In a robot's turret a servo motor stands upright over a reducer, and this part joins the motor to the turret and closes the reducer's grease room. The turret has a Ø208 bore, open below, that ends at a shoulder with a Ø172 passage and six M8 threads on Ø188; the motor, 130 mm square and 165 over its corners, comes up through the bore, and its face lies level with that shoulder. The motor has a Ø110 pilot, 6 long, and four M8 screws on Ø145 put in from its own side; the reducer's end lies 18 mm below its face, with a 2.5 mm O-ring on it in the bore's corner. The pinion must run within 0.03 mm of the reducer's axis under about 17 N m, grease must be filled from above, and 500 are needed a year.

Concentricity rules this part, so it is turned from aluminium with its outside and its motor pilot in one chucking. The outside is 207.99 and is picked to the turret's bore. A thickness of 16 leaves 2 mm above the reducer, which squeezes the 2.5 mm O-ring by a fifth.

The fixing screws come from below, on the grease side, so their heads must not touch the reducer. Counterbores 9.5 deep sink an M8 head and its sealing washer by half a millimetre and leave 6.5 of metal under them. The motor's four threads go right through into the grease room, outside the motor's O-ring, so their screws are set with sealant. On top, a recess of Ø116, 1.5 deep, takes a 2 mm O-ring round the motor's pilot. The filling port is an M8 thread at radius 73: outside the motor's flat side, at 65, but still inside the passage, so a grease gun reaches it from above. An M8 plug, set with sealant, shuts it after filling.

The model, in CadQuery:

```python
"""J1 adapter, as it stands in the robot: z points up from the floor, its underside is at 160, and its top, level with the turret's shoulder, at 176."""

import math
import cadquery as cq


def polar(radius, angle):
    return radius * math.cos(math.radians(angle)), radius * math.sin(math.radians(angle))


def circle_of(d, count, first=0):
    return [polar(d / 2, first + 360 * k / count) for k in range(count)]


LEAD_IN = 0.5
CLEAR = {3: 3.4, 4: 4.5, 5: 5.5, 6: 6.6, 8: 9, 10: 11, 12: 13.5}
RV110_PILOT_D = 208
RV110_LENGTH = 80
MOTOR_GAP = 18  # reducer's input end to the motor's flange
SERVO_3000_PILOT_D = 110
SERVO_3000_CIRCLE = 145
SERVO_3000_SCREW = 8
MOTOR_RING = (110, 2)
RING_DEPTH = 1.5
CASE_GAP = 2
J1_OUTPUT = 78
J1_MOTOR = J1_OUTPUT + RV110_LENGTH + MOTOR_GAP
ADAPTER_SCREWS = circle_of(188, 6, 30)
ADAPTER_THICK = MOTOR_GAP - CASE_GAP

MOTOR_HOLES = circle_of(SERVO_3000_CIRCLE, 4, 45)
GREASE_PORT = polar(73, 90)

ADAPTER_UNDER = J1_MOTOR - ADAPTER_THICK
ADAPTER_SEAT = ADAPTER_UNDER + 9.5
RING_RECESS = MOTOR_RING[0] / 2 + 1.5 * MOTOR_RING[1]
ADAPTER_FIT = 0.01  # picked to the turret's bore, so that the input gear runs within 0.03 of the reducer's axis

outside_r = (RV110_PILOT_D - ADAPTER_FIT) / 2
bore_r = SERVO_3000_PILOT_D / 2

# half section of (radius, height)
profile = [
    (outside_r - LEAD_IN, ADAPTER_UNDER),
    (outside_r, ADAPTER_UNDER + LEAD_IN),
    (outside_r, J1_MOTOR - LEAD_IN),
    (outside_r - LEAD_IN, J1_MOTOR),
    (RING_RECESS, J1_MOTOR),
    (RING_RECESS, J1_MOTOR - RING_DEPTH),
    (bore_r, J1_MOTOR - RING_DEPTH),
    (bore_r, ADAPTER_UNDER + LEAD_IN),
    (bore_r + LEAD_IN, ADAPTER_UNDER),
]

adapter = (
    cq.Workplane("XZ")
    .polyline(profile)
    .close()
    .revolve(360, (0, 0, 0), (0, 1, 0))
    # screws to the turret, their heads sunk in the underside
    .faces("<Z")
    .workplane(origin=(0, 0, ADAPTER_UNDER))
    .pushPoints(ADAPTER_SCREWS)
    .cboreHole(CLEAR[8], 14, ADAPTER_SEAT - ADAPTER_UNDER)
    # threads for the motor and the grease port
    .faces(">Z")
    .workplane(origin=(0, 0, J1_MOTOR))
    .pushPoints(MOTOR_HOLES + [GREASE_PORT])
    .hole(SERVO_3000_SCREW)
)

result = adapter
```
